- Left lower leg of a humanoid: carries the body from the knee's two cheeks to the ankle drive, which it houses.
- Datum: knee axis, along x; x to the robot's left, y back, z up.
- Knee cheeks: seat on faces at x = 62 and x = -66, each with four M5 at y = ±30, z = -110 and -130.
- Ankle drive: axis along x at y = 0, z = -350, output face at x = 51. Gear case up to x = -33.1, held by six M5 on a 110 circle; its collar round the motor's gearhead, 47 across, reaches on to x = -21. Bonded metal sleeve: 70 across, flange 92 x 4.5.
- Ankle motor: 42 across, along x at z = -279.5; it needs cooling air.
- Circuit board: 46 square, 33 from the ankle axis, up and to the rear.
- A cable bundle runs down the back.
- Peak moment at either end: 160 N m about x.
- Indoor air to 35 °C; 5 a year.

A closed tube carries bending with little material, and the motor needs an air duct; one hollow shin does both. Air enters through three slots at the back, beside the motor, rises inside and leaves through the open top at the knee.

The tube has 5 mm walls and tapers from 104 x 88 at the knee to 86 x 80 above the ankle. At the slots the section is weakest, and 160 N m there gives about 6 MPa, well within PA12's lasting 12.

At the top a solid-sided bridge, 128 long, offers both cheek faces, with M5 inserts. At the bottom a drum, 100 across with six ribs, takes the sleeve and the gear case's screws. The inboard side is cut away for the gear case.

Sintering from powder makes duct, drum, board bay and cable bridges together, with nothing to join. The front has shallow raised panels and a small round lug.

The part in build123d (millimetres):

```python
"""Shin left."""

import math
from functools import cache
from build123d import *

BEARINGS = {"6001": (12, 28, 8), "6800": (10, 19, 5), "6901": (12, 24, 6), "MR128": (8, 12, 3.5), "6804": (20, 32, 7),  # ISO 15
            "6805": (25, 37, 7), "6806": (30, 42, 7), "6808": (40, 52, 7), "6810": (50, 65, 7)}
CLEARANCE = {2: 2.4, 2.5: 2.9, 3: 3.4, 4: 4.5, 5: 5.5}  # ISO 273, medium
COUNTERBORE = {2: 4.6, 2.5: 5.4, 3: 6.5, 4: 8, 5: 9.5}
INSERT_LENGTH = {3: 6, 4: 8, 5: 10}
TIP_ROOM = 2        # free depth behind an insert
RING_PRESS = 0.01   # interference on the diameter, under a thin bearing's inner ring, k5, and round the eccentric's nose bearing, N7
PRINT_PLAY = 0.3    # on the diameter, between a printed spigot and its bore
LOBES = 21          # hardened pins, bedded in the ring; a disc has one lobe less, and the stage gives 20:1
ROLLER_PLAY = 0.03  # on the diameter, in a cam's roller bearing
RIB_ANGLES = (30, 90, 150, 210, 270, 330)
GEARHEAD_RATIO = 26.9  # the train passes 62%: gearhead 81%, spur pair 97%, cycloid 79%
SIDE_GAP = 1        # between turning and standing faces
IDLER_GAP = 4       # between gear cover and idler cheek, over the screw heads
MAGNET_LENGTH = 6
BOARD_SIDE, BOARD_THICKNESS = 46, 1.6
BOARD_HOLES = [(-19, 0), (19, 0)]
BOARD_SENSOR_Y = -19
HOOD_FOOT = 3


class Drive:
    """Sizes that follow from those of a drive class."""

    def __init_subclass__(d):
        d.offset = d.module * (d.pinion_teeth + d.wheel_teeth) / 2
        d.wheel_room = d.module * (d.wheel_teeth + 2) + 2 * d.tip_room
        d.pinion_room = d.module * (d.pinion_teeth + 2) + 2 * SIDE_GAP
        d.gear_z = d.idler_boss + SIDE_GAP / 2
        d.floor_z = d.gear_z + d.gear_width + SIDE_GAP / 2
        d.motor_z = d.floor_z + d.motor_wall
        d.ring_z = d.floor_z + d.floor
        d.drum_z = d.ring_z + d.ring_width
        d.disc_bore = d.cam_d + 2 * d.roller_d + ROLLER_PLAY
        d.shaft_d, d.shaft_seat, d.shaft_bearing_width = BEARINGS[d.shaft_bearing]
        d.hub_d, d.seat_d, d.seat_width = BEARINGS[d.output_bearing]
        d.nose_d, d.tail_d, d.hub_seat_d = d.shaft_d + RING_PRESS, d.shaft_d - RING_PRESS, d.hub_d + RING_PRESS
        d.ring_bore, d.sleeve_d = d.lobe_circle + 0.4, d.seat_d + 5
        d.flange_z = math.ceil(d.drum_z) + SIDE_GAP
        d.middle_z = (d.ring_z + d.flange_z) / 2
        d.bearing_z = d.flange_z + d.flange + SIDE_GAP
        d.magnet_z = d.bearing_z + d.seat_width + 3
        d.board_z = d.magnet_z + MAGNET_LENGTH / 2 - BOARD_SENSOR_Y
        d.ratio = GEARHEAD_RATIO * d.wheel_teeth / d.pinion_teeth * (LOBES - 1)


class Large(Drive):
    name, length, drum_d, rib_circle, rib_d, bolt, bolt_length = "Large", 124, 100, 110, 12, 5, 50
    cover, idler_boss, floor, motor_wall, wall = 3, 8, 9, 4, 2
    module, pinion_teeth, wheel_teeth, gear_width, hexagon, tip_room = 1.5, 30, 64, 6, 10, 1
    lobe_circle, lobe_d, lobe_length, throw, ring_width, disc_width = 80, 6, 20, 1.5, 15.88, 6.35
    cam_d, cam_width, collar_d, rollers, roller_d, roller_length = 20.4, 6.5, 34, 19, 4, 6  # static rating 15 kN, for 3.9 kN at peak
    pin_circle, pin_d, pin_length, flange_d, flange = 52, 8, 26, 65, 9
    register_d, sleeve_flange, sleeve_window = 92, 4.5, 34
    shaft_bearing, output_bearing, idler_bearing = "6901", "6810", "6805"
    output_circle, output_screws, dowel, pilot, magnet_d, board_r = 38, 6, 6, 25, 58, 33
    motor_d, gearhead_length, motor_length, motor_pilot, motor_circle, motor_screw = 42, 33, 66, 25, 35, 4
    motor_boss, motor_screw_length = 4.5, 10
    rated, peak, speed, amps = 100, 160, 60, 8  # 1148:1; the motor gives 0.14 N m at 8 A and 11500 rpm, and 0.225 at 12.7 A


SIDES = {"left": 1, "right": -1}
ANKLE_AT = (-11, 0, -350)        # from the knee
WRIST_DROP = 162
YOKE_INSIDE = Large.length / 2                 # output cheek; the idler cheek stands IDLER_GAP further off
IDLER_FACE = -YOKE_INSIDE - IDLER_GAP
SHIN_BRIDGE_Z = (-140, -100)
SHIN_SECTIONS = [(-140, -50, 54, 44), (-215, -46, 50, 43), (-270, -41, 45, 40), (-325, -41, 45, 40)]  # z, x from, x to, half depth
SHIN_WALL, SHIN_RIDGE_Z = 5, (-238, -214)
SHIN_FLOOR, SHIN_VENT_Z = -294, (-286, -275, -264)  # air comes in at the back, passes the ankle's motor and leaves at the knee
SHIN_LUG, SHIN_SLOT = (-12, -282), (-24, -172)
TIE_HEIGHT = 5.5
TIES = {
    "Torso base": {hand: ((75 * side, 100, 39), (0, 1, 0), (0, 0, -1)) for hand, side in SIDES.items()}
    | {"waist in": ((-66, 90, 37), (1, 0, 0), (0, -1, 0)), "waist out": ((-75, 90, 32), (0, 0, -1), (0, 1, 0))},
    "Pelvis": {hand: ((169 * side, 142, 25), (7 * side, 0, 4), (4 * side, 0, -7)) for hand, side in SIDES.items()}
    | {"waist": ((-22, 150, 46), (0, 0, 1), (1, 0, 0))},
    "Hip housing": {"lip": ((9, 54, -54), (0, 0, -1), (0, -1, 0)), "under": ((-8, -32, -38), (0, -0.64, -0.77), (-1, 0, 0))},
    "Hip yoke": {"back": ((-14, 47, -112), (0, 1, 0), (0, 0, -1))},
    "Thigh": {"back": ((18, 44, -172), (0, 1, 0), (0, 0, -1))},
    "Thigh band": {"back": ((18, 44, -240), (0, 1, 0), (0, 0, -1))},
    "Shin": {"top": ((-25, 45, -126), (0, 1, 0), (0, 0, -1)), "low": ((20, 41.5, -240), (0, 1, 0), (0, 0, -1))},
    "Rear frame plate": {hand: ((114 * side, 240, TIE_HEIGHT), (0, 0, -1), (0, 1, 0)) for hand, side in SIDES.items()},  # its own edge bars
    "Shoulder root": {"in": ((112, 76, 333), (0, 0, 1), (0, -1, 0)), "out": ((151, 80, 366), (0, 0, 1), (1, 0, 0))},
    "Shoulder housing": {"in": ((-42, -25, 36), (0, 0, 1), (1, 0, 0)), "out": ((-50, 13, 36), (0, 0, 1), (0, 1, 0))},
    "Rear strap": {"back": ((0, 70, -20), (0, 1, 0), (0, 0, -1))},
    "Forearm": {"back": ((0, 34, -80), (0, 1, 0), (0, 0, -1)), "wrist": ((0, 34, 16 - WRIST_DROP), (0, 1, 0), (-1, 0, 0))},
    "Wrist fork": {"back": ((8, 30, -10), (0, 1, 0), (1, 0, 0))},
    "Neck bracket": {"side": ((-25.5, -16, 34), (-1, 0, 0), (0, 0, 1))},
    "Head frame": {"back": ((-24, -58, 60), (0, 1, 0), (1, 0, 0))},
}
ADD = Mode.ADD
CUT = Mode.SUBTRACT
X, Y, Z = Vector(1, 0, 0), Vector(0, 1, 0), Vector(0, 0, 1)
HERE = Location()


def polar(radius, angle, centre=(0, 0)):
    return centre[0] + radius * math.cos(math.radians(angle)), centre[1] + radius * math.sin(math.radians(angle))


def grid(us, vs):
    return [(u, v) for u in us for v in vs]


def both(value):
    return -value, value


def frame(origin, z, x=None):
    return Plane(origin=origin, x_dir=x or (Y if abs(Vector(z).X) > 0.9 else Y.cross(z) if abs(Vector(z).Y) < 1e-9 else X), z_dir=z).location


def circles(diameter, centres=((0, 0),)):
    with BuildSketch() as sketch:
        with Locations(*centres):
            Circle(diameter / 2)
    return sketch.sketch


def outline(points):
    """A polygon; a third number rounds that corner."""
    area = sum(a[0] * b[1] - b[0] * a[1] for a, b in zip(points, points[1:] + points[:1]))
    with BuildSketch() as sketch:
        Polygon(*[p[:2] for p in points][::1 if area > 0 else -1], align=None)
        for radius in sorted({p[2] for p in points if len(p) > 2 and p[2]}):
            corners = [p[:2] for p in points if p[2:] == (radius,)]
            fillet([v for v in sketch.vertices() if any(math.dist((v.X, v.Y), c) < 1e-4 for c in corners)], radius)
    return sketch.sketch


def rectangle(u, v, radius=0):
    return outline([(u[0], v[0], radius), (u[1], v[0], radius), (u[1], v[1], radius), (u[0], v[1], radius)])


def link(a, a_d, b, b_d):
    """Two circles and the tangents between them."""
    way = math.degrees(math.atan2(b[1] - a[1], b[0] - a[0]))
    spread = math.degrees(math.acos((a_d - b_d) / 2 / math.dist(a, b)))
    with BuildSketch() as sketch:
        with BuildLine():
            first = ThreePointArc(*[polar(a_d / 2, way + t, a) for t in (spread, 180, -spread)])
            second = ThreePointArc(*[polar(b_d / 2, way + t, b) for t in (-spread, 0, spread)])
            Line(first @ 1, second @ 0)
            Line(second @ 1, first @ 0)
        make_face()
    return sketch.sketch


def pad(sketch, axis, span, mode=ADD, at=HERE):
    """Extrudes a sketch over a span of an axis. The sketch is in (y, z), (x, z) or (x, y)."""
    low, high = sorted(span)
    plane, way = {"x": (Plane.YZ.offset(low), X), "y": (Plane.XZ.offset(-low), Y), "z": (Plane.XY.offset(low), Z)}[axis]
    extrude(at * plane.location * sketch, high - low, dir=direction(at, way), mode=mode)


def pocket(sketch, axis, span, at=HERE):
    pad(sketch, axis, span, CUT, at)


def turned(profile, mode=ADD, at=HERE):
    """Revolves a profile of (diameter, z) about z."""
    section = outline([(p[0] / 2, *p[1:]) for p in profile])
    revolve(at * Plane.XZ.location * section, Axis(at.position, direction(at, Z)), mode=mode)


def direction(place, way):
    return (place * Pos(way)).position - place.position


def point(place, *xyz):
    return (place * Pos(*xyz)).position


@cache
def hole_tool(*steps):
    """A stepped hole: (diameter, from z, to z) in rising order."""
    profile = [p for d, low, high in steps for p in ((d, low), (d, high))]
    with BuildPart() as tool:
        turned([(0, steps[0][1]), *profile, (0, steps[-1][2])])
    return tool.part


class Screws:
    """A pattern of like screws. Each seat lies under a head, with its z pointing out of the work;
    grip is the thickness that they clamp."""

    def __init__(self, size, length, grip, axis, level, spots, head="ISO4762", at=HERE):
        self.size, self.length, self.grip, self.head, self.spots = size, length, grip, head, spots
        way = {"x": X, "y": Y, "z": Z}[axis[1]] * (1 if axis[0] == "+" else -1)
        index = "xyz".index(axis[1])
        self.seats = [at * frame((*spot[:index], level, *spot[index:]), way) for spot in spots]

    def cut(self, at, *steps):
        add([at * seat * hole_tool(*steps) for seat in self.seats], mode=CUT)

    def clearance_holes(self, sunk=0, at=HERE):
        if self.head == "ISO10642":
            with Locations([at * seat for seat in self.seats]):
                CounterSinkHole(CLEARANCE[self.size] / 2, 1.12 * self.size, self.grip, 90)
            return
        tapping = self.head == "TAPPING"
        shank = (self.size + 0.4 if tapping else CLEARANCE[self.size], -self.grip, 0)
        head_d = COUNTERBORE[self.size] if self.head == "ISO4762" else 2 * self.size + 0.6
        self.cut(at, shank, *([(head_d, 0, sunk)] if sunk else []))

    def insert_holes(self, at=HERE):
        floor = -self.grip - INSERT_LENGTH[self.size]
        self.cut(at, (self.size + 0.4, min(floor, -self.length) - TIP_ROOM, floor), (self.size + 1, floor, -self.grip))

    def pilot_holes(self, at=HERE):
        self.cut(at, (round(0.8 * self.size, 1), -self.length - 1, -self.grip))


def rib_spots(d):
    return [polar(d.rib_circle / 2, angle) for angle in RIB_ANGLES]


def stack_screws(d, extra=0):
    """Through cover, gear case and ring into the housing; extra is a link's flange under the heads."""
    return Screws(d.bolt, d.bolt_length + extra, d.drum_z + extra, "-z", -extra, rib_spots(d), "ISO4762" if extra else "ISO7380")


def board_place(d, angle):
    """The joint board lies in a bay of the housing, its sensor over the ring magnet."""
    return Rot(0, 0, angle) * frame((d.board_r, 0, d.board_z), X, Y)


def hood_screws(spots):
    """Through the feet of a board's cover and the board."""
    return Screws(2.2, 9.5, BOARD_THICKNESS + HOOD_FOOT, "+z", BOARD_THICKNESS + HOOD_FOOT, spots, "TAPPING")


BOARD_SCREWS = hood_screws(BOARD_HOLES)


def ribbed_circle(d):
    with BuildSketch() as sketch:
        Circle(d.drum_d / 2)
        for spot, angle in zip(rib_spots(d), RIB_ANGLES):
            add(link(polar(d.drum_d / 2 - d.rib_d, angle), 2 * d.rib_d, spot, d.rib_d))
        fillet([v for v in sketch.vertices() if abs(math.hypot(v.X, v.Y) - d.drum_d / 2) < 1e-4 and abs(v.Y) > 1], 4)
    return sketch.sketch


def motor_sleeve(d, play=0):
    """The gear case's collar round the gearhead, open toward the drum."""
    with BuildSketch() as sketch:
        add(circles(d.motor_d + 5 + 2 * play, [(d.offset, 0)]))
        add(rectangle((0, d.offset - 10 - play), both(d.motor_d)), mode=CUT)
    return sketch.sketch


@cache
def board_bay():
    """Room for a joint board: open above it, and a well for its underside between two screw seats."""
    half = BOARD_SIDE / 2 + 0.5
    with BuildPart() as bay:
        pad(rectangle(both(half), both(half), 2), "z", (-3, 45))
        for x, y in BOARD_HOLES:
            pocket(rectangle((0.84 * x, 1.5 * x), (y - 3.2, y + 3.2), 3), "z", (-3, 0))
    return bay.part


@cache
def drum(d):
    with BuildPart() as body:
        pad(ribbed_circle(d), "z", (d.drum_z, d.length - SIDE_GAP))
    return body.part


@cache
def drum_room(d):
    """What a drive takes out of the link that houses it."""
    back, seat_end = d.drum_z + d.sleeve_flange, d.length - d.seat_width
    with BuildPart() as room:
        add(hole_tool((d.register_d + PRINT_PLAY, d.drum_z, back), (d.sleeve_d + PRINT_PLAY, back, d.length)))
        for low, high in ((d.bearing_z + d.seat_width + 3, d.board_z - 4), (d.board_z + 4, seat_end - 4)):  # either side of a rib
            turned([(0, low), (d.drum_d - 12, low, 3), (d.drum_d - 12, high, 3), (0, high)])
        pad(circles(d.motor_d + 2 * SIDE_GAP, [(d.offset, 0)]), "z", (d.drum_z, d.length))
        pad(motor_sleeve(d, SIDE_GAP), "z", (d.drum_z, d.motor_z + d.gearhead_length + SIDE_GAP))
    return room.part


def lead_tie(d, board_angle):
    """Where long motor leads are tied to the drum, in the gap before the board's."""
    return Rot(0, 0, board_angle - math.copysign(60, board_angle)) * frame((d.drum_d / 2, 0, d.board_z + 24), X, Y * board_angle)


def house_drive(d, at, board_angle, tied=False):
    """Cuts a drive's bore, inserts and board bay into the link being built."""
    if tied:
        add(at * lead_tie(d, board_angle) * tie_bridge())
    add(at * drum_room(d), mode=CUT)
    add(at * board_place(d, board_angle) * board_bay(), mode=CUT)
    pocket(rectangle(both(d.sleeve_window / 2 - 2), both(BOARD_SIDE / 2 + 0.5)), "z", (-10, 0), at * board_place(d, board_angle))
    BOARD_SCREWS.pilot_holes(at * board_place(d, board_angle))
    stack_screws(d).insert_holes(at)


def tie_bridges(piece):
    """Bridges for cable ties on the link being built."""
    add([frame(*tie) * tie_bridge() for tie in TIES[piece].values()])


@cache
def tie_bridge():
    with BuildPart() as bridge:
        pad(outline([(-7, -2), (7, -2), (7, TIE_HEIGHT, 2), (-7, TIE_HEIGHT, 2)]), "y", both(2.5))
        pocket(rectangle(both(3), (-2, TIE_HEIGHT - 2.5)), "y", both(2.5))
    return bridge.part


def crosswise(centre, rise):
    """A large drive across a leg, gear case inboard, its motor so many degrees up from the front."""
    return frame(Vector(centre) - X * YOKE_INSIDE, X, (0, *polar(1, 180 - rise)))


UPRIGHT_DRIVE = crosswise((0, 0, 0), 90)
BOARD_ANGLE = {"hip roll": -120, "hip pitch": 120, "thigh yaw": -90, "knee": -120, "ankle pitch": -55, "ankle roll": 65,
               "waist yaw": 180, "waist roll": 180, "shoulder pitch": 180, "shoulder roll": -90, "elbow": -54}
KNEE_CHEEK_SPOTS = grid(both(30), (-110, -130))
KNEE_OUTER_SCREWS = Screws(5, 20, 10, "+x", YOKE_INSIDE + 10, KNEE_CHEEK_SPOTS)
KNEE_INNER_SCREWS = Screws(5, 20, 10, "-x", IDLER_FACE - 10, KNEE_CHEEK_SPOTS)


def lofted(sections, mode=ADD):
    """A ruled loft through (sketch, plane) pairs."""
    loft([plane.location * sketch for sketch, plane in sections], ruled=True, mode=mode)


def shin_sections(rows, inset):
    return [(rectangle((x0 + inset, x1 - inset), both(half - inset), 8 - inset), Plane.XY.offset(z)) for z, x0, x1, half in rows]


@cache
def make_shin():
    drive, (low, high) = Pos(ANKLE_AT) * UPRIGHT_DRIVE, SHIN_RIDGE_Z
    _, x0, x1, half = SHIN_SECTIONS[1]
    with BuildPart() as shin:
        lofted(shin_sections(SHIN_SECTIONS, 0))
        pocket(rectangle((0, Large.offset + 28), both(60)), "z", (0, Large.drum_z), drive)
        pad(rectangle(both(SHIN_SECTIONS[0][3] + 1), SHIN_BRIDGE_Z, 1), "x", (IDLER_FACE, YOKE_INSIDE))
        add(drive * drum(Large))
        pad(outline([(4 - half, low - 4), (-5 - half, low + 4), (-5 - half, high - 12), (4 - half, high - 2)]), "x", (0, x1 - 8))
        pad(outline([(6 - half, low - 62), (-1 - half, low - 62), (-1 - half, low - 2), (-8 - half, low + 3), (-4 - half, low + 10),
                     (-8 - half, high - 8), (4 - half, high + 2)]), "x", (x0 + 16, 0))
        lofted(shin_sections([(SHIN_BRIDGE_Z[1], *SHIN_SECTIONS[0][1:]), *SHIN_SECTIONS[:2], (-246, *SHIN_SECTIONS[2][1:])], SHIN_WALL), CUT)
        _, _, side, depth = SHIN_SECTIONS[-1]
        chamber = (point(drive, 0, 0, Large.motor_z + Large.gearhead_length).X, side - SHIN_WALL)
        pocket(rectangle(both(depth - SHIN_WALL - 1), (SHIN_FLOOR, low), 6), "x", chamber)
        for z in SHIN_VENT_Z:
            pocket(rectangle((chamber[0] + 16, chamber[1] - 6), (z - 2.5, z + 2.5), 2), "y", (0, half))
        pad(circles(18, [(2 - depth, SHIN_LUG[1])]), "x", (SHIN_LUG[0] - 3, SHIN_LUG[0] + 3))
        pocket(rectangle(both(9), both(12), 3), "x", (0, YOKE_INSIDE), Pos(0, *SHIN_SLOT))
        house_drive(Large, drive, BOARD_ANGLE["ankle pitch"])
        KNEE_OUTER_SCREWS.insert_holes()
        KNEE_INNER_SCREWS.insert_holes()
        tie_bridges("Shin")
    return shin.part


result = make_shin()
```
